The elbow of a 210 kg robot arm turns on a reducer and carries the forearm, three wrist motors and their greased gears; 400 are needed a year. Measured from the joint axis (y along it, x rearward, z up), it takes the reducer case at y −60 (pilot 284 mm, 16 M12 on 304), its motor at y 45 (spigot 114.3, four M12 on 200), the forearm at x −268, z 200 (pilot 190, 12 M12 on 215), and wrist motors at x −147 (spigot 95, four M8 on 130) at y/z −72/296, 72/296 and 108/155. Gears up to 184 mm across turn on the forearm axis from x −230 to −170, with a 42 mm bearing behind them at x −166 and a 24 mm one at x −234 on the first motor's axis; the joint peaks at 12,250 N m, and end stops push with 110 kN at radii of 180 and 230 mm.

Two bored axes at right angles, a gear room and several lugs in one stiff piece call for a cored casting. Ductile iron takes the stop blows, and 400 a year pays for the pattern.

Round the 284 pilot stands a ring about 24 mm thick. The reducer's screws come from the motor side, with their heads sunk 13 mm into its 105 mm depth. At peak each sees 12,250 / (16 x 0.152) = 5 kN, about half of what an M12 of class 12.9 holds by friction. Reducer and motor pilots are bored in one set-up, so that they share an axis.

The gear room is 194 mm across, 5 mm clear of the largest wheel. A gusset joins it to the ring, pocketed from the motor side down to a 17 mm web. One stop has a lug of its own below the gusset. The other strikes the 54 mm square lifting lug, which therefore does two jobs. Milling takes four set-ups before the holes are drilled in a jig.

The model, in build123d:

```python
"""Elbow housing."""

import math
from collections import namedtuple
from functools import cache
from build123d import *

X, Y, Z = Vector(1, 0, 0), Vector(0, 1, 0), Vector(0, 0, 1)
FOREARM_OFFSET = 200
J3_UP = 115
STOCK = 4
DRAFT = 1.5
LEAD_IN = 0.8
SHIM = 0.5
PITCH = {3: 0.5, 4: 0.7, 5: 0.8, 6: 1, 8: 1.25, 10: 1.5, 12: 1.75, 16: 2, 20: 2.5, 24: 3}
CLEARANCE = {3: 3.4, 4: 4.5, 5: 5.5, 6: 6.6, 8: 9, 10: 11, 12: 13.5, 16: 17.5, 20: 22}
COUNTERBORE = {6: 11, 8: 14, 10: 17, 12: 19, 16: 25}
DOWEL_D = 8
DOWEL_LENGTH = 20
GAUGE_HOLE = (6, 10)  # a reamed hole on each side of every joint: a pin gauge that enters both sets the axis to zero
GLAND_WIDTH = 2.6
GLAND_DEPTH = 1.6
Bolts = namedtuple("Bolts", "count circle m fixing")
Key = namedtuple("Key", "width height length seat")
Reducer = namedtuple("Reducer", "title ratio kg d pilot length flange hub spigot input bore input_end case carrier way")
Way = namedtuple("Way", "circle angle d")  # the grease leaves through the carrier, on the side away from its inlet
Motor = namedtuple("Motor", "title kg square flange spigot circle m shaft shaft_length key length cap cap_length stator rotor")
MAIN_KEY = Key(10, 8, 56, 5)
WRIST_KEY = Key(6, 6, 40, 3.5)
MOTOR_GAP = 30
J3_REDUCER = Reducer("cycloidal reducer D325 x 140, 201:1, 5600 N m", 201, 59, 325, 284, 140, (35, 65), 244, 120, 70, 35, 153, Bolts(16, 304, 12, "tapped"), Bolts(12, 175, 16, "sunk"), Way(175, 60, 8))
MAIN_MOTOR = Motor("AC servo motor 400 V 5.5 kW 35 N m, 4000 rpm at most, with 24 V 50 N m brake, shaft seal and absolute encoder", 30, 180, 18, 114.3, 200, 12, 35, 79, MAIN_KEY, 215, 110, 45, 168, 112)
WRIST_MOTOR = Motor("AC servo motor 400 V 3 kW 9.5 N m, 5000 rpm at most, with 24 V 12 N m brake, shaft seal and absolute encoder", 10, 110, 12, 95, 130, 8, 22, 55, WRIST_KEY, 195, 70, 55, 100, 62)
BEARINGS = {"6901": (12, 24, 6), "6004": (20, 42, 12), "6805": (25, 37, 7), "6806": (30, 42, 7), "6013": (65, 100, 18), "6910": (50, 72, 12), "6911": (55, 80, 13), "6819": (95, 120, 13), "6820": (100, 125, 13)}
CRUSH_D = 28
CRUSH_LENGTH = {"J2": 70, "J3": 40}
BUFFER_HEIGHT = 6
STOP_Y, STOP_LUG_TOP, OVERTRAVEL = -94, -76, 1.5  # the tubes' axes; degrees from the end of a range to its buffer
J3_Y = -125
HEAD_TAB = (48, 193, 170)
J3_UP_RADIUS = 180
ELBOW_R, ELBOW_FRONT, ELBOW_BACK, GUSSET_BACK = 166, J3_Y + J3_REDUCER.flange[1], J3_Y + J3_REDUCER.length + MOTOR_GAP, 17
CASE_FRONT, CASE_REAR, CASE_ROOM, CASE_HALF, CASE_TOP, CASE_R = -268, -147, (-234, -166), 132, 354, 122
CASE_FLATS = 238  # for the jaws
CASE_PILOT, FOREARM_SCREWS = 190, Bolts(12, 215, 12, "sunk")
WRIST_MOTORS = {"J4": (-72, 96), "J5": (72, 96), "J6": (108, -45)}  # y, z from the forearm's axis
SPUR_MODULE, WRIST_TEETH = 2, {"J4": (30, 90), "J5": (40, 80), "J6": (42, 75)}
WHEEL_FACES = {"J4": (-230, -212), "J5": (-208, -190), "J6": (-186, -170)}
GUSSET_POCKETS = [(-254, 24, 8), (-176, 24, 8), (-160, 74, 8), (-250, 74, 8)], [(-258, -4, 7), (-178, -4, 7), (-160, -80, 7)]
EYE_RADIUS, EYE_ANGLE, EYE_SIZE, EYE_HEIGHT, RING_PAD = 224, 151, 54, 52, (180, 26, 76)
CASE_BOX_FRONT = -254
VALVE_SCREWS = (70, 60)
SUPPLY_SCREWS = (-42, 28)
SADDLE_SPAN = 52
SADDLE_FOOT = 20
SADDLE_T = 2
SADDLE_SCREWS = SADDLE_SPAN + 2 * SADDLE_T + SADDLE_FOOT + 4


def frame(origin, way, across=None):
    """A plane at origin that faces along way."""
    if across is None:
        across = Y if abs(way.X) > 0.9 else X - way * way.X
    return Plane(Vector(origin), x_dir=across, z_dir=way)


def side(y):
    """The x-z plane at y; it faces -y."""
    return Plane.XZ.offset(-y)


def polar(radius, angle, y=0):
    """A point in the side view, the angle counted from +x toward +z."""
    return Vector(radius * math.cos(math.radians(angle)), y, radius * math.sin(math.radians(angle)))


def ring(plane, circle, count, start=0.5):
    """Evenly spaced points on a circle, the first one start pitches from the plane's x."""
    turns = [2 * math.pi * (k + start) / count for k in range(count)]
    return [plane.from_local_coords((circle / 2 * math.cos(t), circle / 2 * math.sin(t), 0)) for t in turns]


def bolt_ring(plane, bolts):
    return ring(plane, bolts.circle, bolts.count)


def dowel_at(plane, bolts):
    return ring(plane, bolts.circle, 1, 0)


def corners(plane, width, height):
    return [plane.from_local_coords((i * width / 2, j * height / 2, 0)) for i in (-1, 1) for j in (-1, 1)]


def outline(points):
    """A face through (x, y) or (x, y, corner radius)."""
    if sum(a[0] * b[1] - a[1] * b[0] for a, b in zip(points, points[1:] + points[:1])) < 0:
        points = points[::-1]
    flat, turns = [Vector(p[0], p[1]) for p in points], []
    for k, p in enumerate(flat):
        back, ahead = (flat[k - 1] - p).normalized(), (flat[(k + 1) % len(flat)] - p).normalized()
        radius, half = points[k][2] if len(points[k]) > 2 else 0, math.radians(back.get_angle(ahead)) / 2
        run = radius / math.tan(half)
        turns.append((p + back * run, p + (back + ahead).normalized() * (radius / math.sin(half) - radius), p + ahead * run) if radius else (p,))
    edges = []
    for turn, following in zip(turns, turns[1:] + turns[:1]):
        edges += [Edge.make_three_point_arc(*turn)] if len(turn) > 1 else []
        edges.append(Edge.make_line(turn[-1], following[0]))
    return Face(Wire(edges))


def belt(circles):
    """A face wrapped anticlockwise round (x, y, radius); a negative radius is a hollow."""
    runs = []
    for a, b in zip(circles, circles[1:] + circles[:1]):
        angle = math.atan2(b[1] - a[1], b[0] - a[0]) - math.acos((a[2] - b[2]) / math.dist(a[:2], b[:2]))
        out = Vector(math.cos(angle), math.sin(angle))
        runs.append((Vector(*a[:2]) + out * a[2], Vector(*b[:2]) + out * b[2]))
    edges = []
    for (start, end), (following, _) in zip(runs, runs[1:] + runs[:1]):
        edges += [Edge.make_line(start, end), Edge.make_tangent_arc(end, (end - start).normalized(), following)]
    return Face(Wire(edges))


def rounded(width, height, radius, x=0, y=0):
    return outline([(x + i * width / 2, y + j * height / 2, radius) for i, j in ((-1, -1), (1, -1), (1, 1), (-1, 1))])


def prism(plane, face, height, draft=0, edge=0):
    """The face raised from the plane, with draft, and its far edge rounded."""
    if height < 0:
        return prism(Plane(plane.origin, x_dir=plane.x_dir, z_dir=-plane.z_dir), face.mirror(Plane.XZ), -height, draft, edge)
    face = face if face.normal_at().Z > 0 else -face
    solid = Solid.extrude_taper(face, Z * height, draft) if draft else Solid.extrude(face, Z * height)
    if edge:
        solid = solid.fillet(edge, solid.faces().sort_by(Axis.Z)[-1].edges())
    return solid.moved(plane.location)


def spun(plane, points):
    """(r, z) or (r, z, corner radius) revolved about the plane's z."""
    return Solid.revolve(Plane.XZ * outline(points), 360, Axis.Z).moved(plane.location)


def rod(plane, d, start, end):
    return Solid.make_cylinder(d / 2, end - start, plane.offset(start))


Cut = namedtuple("Cut", "kind name points way d depth rough fit", defaults=(0, False))


def facing(name, points, way, d, hole=0, stock=STOCK + 1):
    """A round or rounded (width, height) seat, cut down through its stock."""
    return Cut("face", name, points, way, d, stock, hole)


def boring(name, points, way, d, depth, cored=0, fit=False):
    return Cut("bore", name, points, way, d, depth, cored, fit)


def slot(name, start, end, way, width, depth):
    """One run of a cutter; start and end lie on the floor."""
    return Cut("slot", name, [Vector(start), Vector(end)], way, width, depth)


def holes(name, points, way, d, depth):
    return Cut("drill", name, points, way, d, depth)


def sinks(name, points, way, d, depth):
    return Cut("sink", name, points, way, d, depth)


def taps(name, points, way, m, depth):
    return Cut("tap", name, points, way, m, depth)


def reams(name, points, way, d, depth):
    return Cut("ream", name, points, way, d, depth)


def lead_in(name, point, way, d):
    """The chamfer of a bore that is cut from its other end."""
    return Cut("lead", name, [point], way, d, LEAD_IN, 0, True)


def gauge_hole(point, way):
    return reams("zero gauge", [Vector(point)], way, *GAUGE_HOLE)


def screw_holes(name, points, way, m, depth, sunk=0):
    return [holes(name, points, way, CLEARANCE[m], depth + 1)] + ([sinks(name, points, way, COUNTERBORE[m], sunk)] if sunk else [])


def sliding_bore(bearing):
    """H7, for an outer ring that goes in where no tool can press it."""
    return BEARINGS[bearing][1]


def ring_rebate(name, point, way, bore):
    """The gland of an O-ring that lies round a spigot of that size."""
    return boring(name, [point], way, bore + 2 * GLAND_WIDTH + 1, GLAND_DEPTH, bore - 20)


def tap_drill(m):
    return round(m - PITCH[m] + 0.01, 1) if m < 12 else {12: 10.2, 16: 14, 20: 17.5, 24: 21}[m]


def drill_size(cut):
    return tap_drill(cut.d) if cut.kind == "tap" else round(cut.d - (0.2 if cut.d < 13 else 0.5), 1) if cut.kind == "ream" else cut.d


def drilled_depth(cut):
    return cut.depth + {"tap": 3 * PITCH.get(cut.d, 0), "ream": 0.5}.get(cut.kind, 0)


def point_length(d):
    return d / 2 / math.tan(math.radians(59))


def chips(cut):
    """What one feature takes away."""
    if cut.kind == "slot":
        start, end = cut.points
        return [prism(frame(start, cut.way, (end - start).normalized()), belt([(0, 0, cut.d / 2), ((end - start).length, 0, cut.d / 2)]), cut.depth)]
    low, high = (0, cut.depth) if cut.kind == "face" else (-cut.depth, 1)
    if isinstance(cut.d, tuple):
        return [prism(frame(p, cut.way).offset(low), rounded(*cut.d, 11), high - low) for p in cut.points]
    r, floor = cut.d / 2, [(cut.d / 2, low), (0, low)]
    if cut.kind in ("drill", "tap", "ream"):
        core, end = drill_size(cut), -drilled_depth(cut)
        floor = [(r, low)] + ([] if cut.kind == "drill" else [(core / 2, low), (core / 2, end)]) + [(0, end - point_length(core))]
    mouth = [(r + LEAD_IN, high), (r + LEAD_IN, 0), (r, -LEAD_IN)] if cut.fit else [(r, high)]
    floor = floor[cut.kind == "lead":]
    return [spun(frame(p, cut.way), [(0, high), *mouth, *floor]) for p in cut.points]


def blend(radius):
    """Fillets the seam that the last addition made."""
    fillet(edges(Select.NEW), radius)


def machine(cuts):
    """Takes the features off the part that is being built."""
    for cut in cuts:
        add(chips(cut), mode=Mode.SUBTRACT, clean=False)


def tip_d(module, teeth):
    return module * (teeth + 2)


def saddle_holes(plane):
    return [plane.from_local_coords((s * SADDLE_SCREWS / 2, 0, 0)) for s in (-1, 1)]


def grease_inlet(plane, reducer):
    """In the wall behind a main reducer, beside the motor."""
    return ring(plane.offset(reducer.length + MOTOR_GAP), reducer.pilot - 44, 1, 0)[0]


Stop = namedtuple("Stop", "axis centre angle sense radius face")
UP_STOP = Stop("J3", Vector(), 90 + J3_UP + OVERTRAVEL, 1, J3_UP_RADIUS, HEAD_TAB[0] / 2 - 1)  # on the elbow; it meets the tab on the arm's head
UP_LUG = [(-45, 0, 3), (18, 0, 4), (14, 24, 20), (-18, 72, 80), (-76, 118, 16), (-112, 70, 3)]
UP_FOOT = [(-40, -38, 3), (10, -38, 10), (17, 12, 4), (-44, 12, 3)]


def stop_seat(stop, draft=0):
    """Where the crush tube stands, on a face with that draft."""
    back = polar(stop.sense, stop.angle + 90)
    origin = stop.centre + polar(stop.radius, stop.angle, STOP_Y) + back * (stop.face + BUFFER_HEIGHT + CRUSH_LENGTH[stop.axis])
    return frame(origin, Y * math.tan(math.radians(draft)) - back, polar(1, stop.angle))


def lug_plan(stop, points, grow=0):
    """In the side view; the seat's edge lies further forward by grow."""
    seat = stop_seat(stop)
    spots = [seat.from_local_coords((out, 0, grow - back)) for out, back, _ in points]
    return outline([(spot.X, spot.Z, point[2]) for spot, point in zip(spots, points)])


ELBOW_J3 = frame((0, J3_Y, 0), Y)
CASE_AXIS = frame((0, 0, FOREARM_OFFSET), X)
MOTOR_SEATS = {axis: frame((CASE_REAR, y, FOREARM_OFFSET + z), X) for axis, (y, z) in WRIST_MOTORS.items()}
ELBOW_SADDLE = frame((-221, GUSSET_BACK, 10), Y)
LIFTING_EYE = frame(polar(EYE_RADIUS, EYE_ANGLE, ELBOW_FRONT - EYE_HEIGHT), -Y, polar(1, EYE_ANGLE))
CASE_GREASE = [frame((-200, 72, CASE_TOP), Z), frame((-186, 167, 155), Y)]
SUPPLY_SEAT, SUPPLY_HOLES = frame((CASE_BOX_FRONT, 152, 324), -X), [Vector(SUPPLY_SCREWS[0], s * SUPPLY_SCREWS[1] / 2) for s in (-1, 1)]
PILOT_BEARING = MOTOR_SEATS["J4"].offset(CASE_ROOM[0] - CASE_REAR)  # the long J4 pinion has a bearing of its own at its tip


@cache
def elbow_body():
    rear, gusset = CASE_REAR + STOCK, outline([(CASE_FRONT + 3, 110), (CASE_FRONT - 12, -18, 14), (-124, -148, 30), (-40, -110), (-40, 150), (-160, 232)])
    with BuildPart() as part:
        add(spun(frame((0, 0, 0), Y), [(0, ELBOW_FRONT - STOCK), (ELBOW_R - 1, ELBOW_FRONT - STOCK), (ELBOW_R + 0.7, 0), (ELBOW_R, ELBOW_BACK + STOCK), (0, ELBOW_BACK + STOCK)]))
        # gusset under the forearm, which falls from the gear case to the reducer
        add([prism(side(0), gusset, height, DRAFT, 6) for height in (-ELBOW_FRONT - 3, -GUSSET_BACK)])
        blend(3)
        case = spun(CASE_AXIS, [(0, CASE_FRONT - STOCK), (CASE_R + 1, CASE_FRONT - STOCK), (CASE_R + 1, CASE_FRONT + 16, 10), (CASE_R - 11, CASE_REAR - 6, 8), (CASE_R - 30, CASE_REAR - 1), (0, CASE_REAR - 1)])
        add(case & prism(Plane.XY, rounded(600, CASE_FLATS, 0), CASE_TOP))
        back = Plane.YZ.offset(rear)
        add(prism(back, outline([(-CASE_HALF, 240, 10), (CASE_HALF, 240), (CASE_HALF, CASE_TOP, 10), (-CASE_HALF, CASE_TOP, 10)]), CASE_BOX_FRONT - rear, 0, 6))
        add(prism(back, rounded(118, 160, 10, WRIST_MOTORS["J6"][0], 176), -87, 0, 6))
        add(prism(side(-CASE_HALF + 8), rounded(76, 66, 8, -204, 296), 12, -20), mode=Mode.SUBTRACT)
        add(prism(LIFTING_EYE.offset(-EYE_HEIGHT - 10), rounded(EYE_SIZE, EYE_SIZE, 10), EYE_HEIGHT + 10, 0, 4))
        blend(6)
        # the lug of the up stop, which stands clear round the reducer's flange
        add(prism(side(-4), lug_plan(UP_STOP, UP_LUG), CRUSH_D / 2 - STOP_Y - 2, 0, 2))
        add(prism(side(-10), lug_plan(UP_STOP, UP_FOOT), -12 - STOP_LUG_TOP, 0, 2))
        add(spun(frame(Vector(), Y), [(0, J3_Y), (ELBOW_R + 4, J3_Y), (ELBOW_R + 4, ELBOW_FRONT - STOCK, 4), (0, ELBOW_FRONT - STOCK)]), mode=Mode.SUBTRACT)
        # a rib from the lifting lug to the ring, and a pad beside it; the arm's stop lug passes over both
        add(prism(LIFTING_EYE.offset(-EYE_HEIGHT - 10), rounded(EYE_RADIUS - ELBOW_R + 6, EYE_SIZE - 6, 6, (ELBOW_R - 6 - EYE_RADIUS) / 2), 15, 0, 3))
        add(prism(side(ELBOW_FRONT + 10), rounded(*RING_PAD[1:], 10, -RING_PAD[0] + 4, -6), 16, 0, 3))
    return part.part


@cache
def elbow_room():
    front, rear = CASE_ROOM
    with BuildPart() as part:
        add(rod(ELBOW_J3, J3_REDUCER.pilot - 2 * STOCK, 30, J3_REDUCER.length + 3))
        add(rod(ELBOW_J3, MAIN_MOTOR.spigot - 2 * STOCK, 100, J3_REDUCER.length + MOTOR_GAP + 20))
        for pocket in GUSSET_POCKETS:
            add(prism(side(GUSSET_BACK + 7), outline(pocket), 64, 0, 5))
        add(rod(CASE_AXIS, CASE_PILOT - 2 * STOCK, CASE_FRONT - 20, front + 1))
        add(rod(CASE_AXIS, CASE_PILOT + 4, front, rear))
        for axis, seat in MOTOR_SEATS.items():
            add(rod(seat, tip_d(SPUR_MODULE, WRIST_TEETH[axis][0]) + 14, min(WHEEL_FACES[axis][0] - 4, -206) - CASE_REAR, rear - CASE_REAR))
            add(rod(seat, WRIST_MOTOR.spigot - 2 * STOCK, rear - CASE_REAR - 2, 20))
    return part.part


def elbow_cuts():
    front, back = ELBOW_J3.offset(J3_REDUCER.flange[1]), ELBOW_J3.offset(J3_REDUCER.length + MOTOR_GAP)
    mouth, wall = CASE_AXIS.offset(CASE_FRONT), CASE_AXIS.offset(CASE_ROOM[1])
    seats = list(MOTOR_SEATS.values())
    return [
        facing("J3 reducer seat", [front.origin], -Y, J3_REDUCER.d + 6, J3_REDUCER.pilot - 10, STOCK + 3),
        boring("J3 pilot", [front.origin], -Y, J3_REDUCER.pilot, J3_REDUCER.length - J3_REDUCER.flange[1] + 2, J3_REDUCER.pilot - 10, fit=True),
        boring("J3 motor pilot", [back.offset(2 - MOTOR_GAP).origin], -Y, MAIN_MOTOR.spigot, MOTOR_GAP + STOCK - 1, 104, fit=True),  # in one set-up with the reducer's
        boring("lifting eye", [LIFTING_EYE.origin], -Y, 32, 3),
        taps("lifting eye", [LIFTING_EYE.origin], -Y, 24, 40),  # for a swivel hoist ring
        facing("J3 motor seat", [back.origin], Y, 2 * ELBOW_R + 4, 104),
        lead_in("J3 motor pilot", back.origin, Y, MAIN_MOTOR.spigot),
        facing("forearm seat", [mouth.origin], -X, 2 * CASE_R + 6, CASE_PILOT - 10),
        ring_rebate("forearm O-ring", mouth.origin, -X, CASE_PILOT),
        boring("forearm pilot", [mouth.offset(GLAND_DEPTH).origin], -X, CASE_PILOT, CASE_ROOM[0] - CASE_FRONT, CASE_PILOT - 10, fit=True),
        boring("J6 wheel bearing", [wall.origin], -X, sliding_bore("6004"), BEARINGS["6004"][2] + SHIM, fit=True),
        *[slot("upper motor seats", (CASE_REAR, -175, z), (CASE_REAR, 200, z), X, 63, STOCK + 1) for z in (268, 326)],
        *[slot("lower motor seat", (CASE_REAR, y, 268), (CASE_REAR, y, 100), X, 63, STOCK + 1) for y in (79, 138)],
        boring("wrist motor pilots", [s.origin for s in seats], X, WRIST_MOTOR.spigot, CASE_REAR - CASE_ROOM[1] + 1, 86, fit=True),
        boring("J4 pinion bearing", [PILOT_BEARING.origin], X, sliding_bore("6901"), BEARINGS["6901"][2] + 3, fit=True),
        *screw_holes("J3 case screws", bolt_ring(back, J3_REDUCER.case), Y, 12, ELBOW_BACK - ELBOW_FRONT, 13),
        taps("J3 motor", ring(back, MAIN_MOTOR.circle, 4), Y, 12, 15),
        taps("J3 grease", [grease_inlet(ELBOW_J3, J3_REDUCER)], Y, 8, MOTOR_GAP - 4),
        taps("forearm screws", bolt_ring(mouth, FOREARM_SCREWS), -X, 12, 21),
        reams("forearm dowel", dowel_at(mouth, FOREARM_SCREWS), -X, DOWEL_D, DOWEL_LENGTH / 2),
        taps("wrist motors", [p for s in seats for p in ring(s, WRIST_MOTOR.circle, 4)], X, 8, 10),
        *[taps("gear case grease", [plane.origin], plane.z_dir, 8, depth) for plane, depth in zip(CASE_GREASE, (13, 14))],
        taps("crush tube", [stop_seat(UP_STOP).origin], stop_seat(UP_STOP).z_dir, 8, 15),
        taps("harness saddle", saddle_holes(ELBOW_SADDLE), Y, 6, 12),
        taps("accessories", corners(frame((CASE_BOX_FRONT + 49, 0, CASE_TOP), Z), *VALVE_SCREWS), Z, 8, 12),
        taps("accessories", [SUPPLY_SEAT.from_local_coords(p) for p in SUPPLY_HOLES], -X, 5, 10),
        taps("accessories", [Vector(4 - RING_PAD[0], ELBOW_FRONT - 6, z) for z in (-26, 14)], -Y, 6, 10),
        gauge_hole((ELBOW_R + 0.5, -10, 0), X),
    ]


@cache
def make_elbow_housing():
    with BuildPart() as part:
        add(elbow_body())
        add(elbow_room(), mode=Mode.SUBTRACT)
        machine(elbow_cuts())
    return part.part


result = make_elbow_housing()
```
